The maker of a micro servo wants a field for its mark on top of the case, where the owner sees it once the servo is fitted.

Requirements:
- It lies on a flat nylon field 10.5 mm wide and 6.0 mm long, bounded by the case's rounded edges on three sides and by a raised tower on the fourth.
- It must not climb onto the rounded edges or the tower's foot when it is placed by hand.
- It is rubbed by fingers during fitting and must not peel at the corners.
- Dry use, -10 to 50 °C.
- The case is black, and the label should match it.
- 200,000 a year, at the lowest cost.

Film is enough, since the label carries no load. I use black self-adhesive PET, 0.1 mm thick, which resists rubbing better than paper and lies close to the case. It is cut from the roll on a steel-rule die, a cheap tool that suits a plain outline.

The size is 9.1 x 5.2 mm. On the 10.5 x 6.0 mm field that leaves 0.7 mm at each side, about 0.6 mm at the tower and only 0.15 mm at the case's end, so placing it by hand needs a guide to keep it off the rounding there. The corners have a 0.6 mm radius, because a sharp corner is where a finger starts to peel a film. The face is left plain for the mark.

CAD program (build123d, mm):

```python
"""Label. Self-adhesive film, left blank."""

from build123d import *

LABEL_W = 9.1
LABEL_L = 5.2
LABEL_R = 0.6
LABEL_T = 0.1

with BuildPart() as label:
    with BuildSketch():
        RectangleRounded(LABEL_W, LABEL_L, LABEL_R)
    extrude(amount=LABEL_T)

result = label.part
```
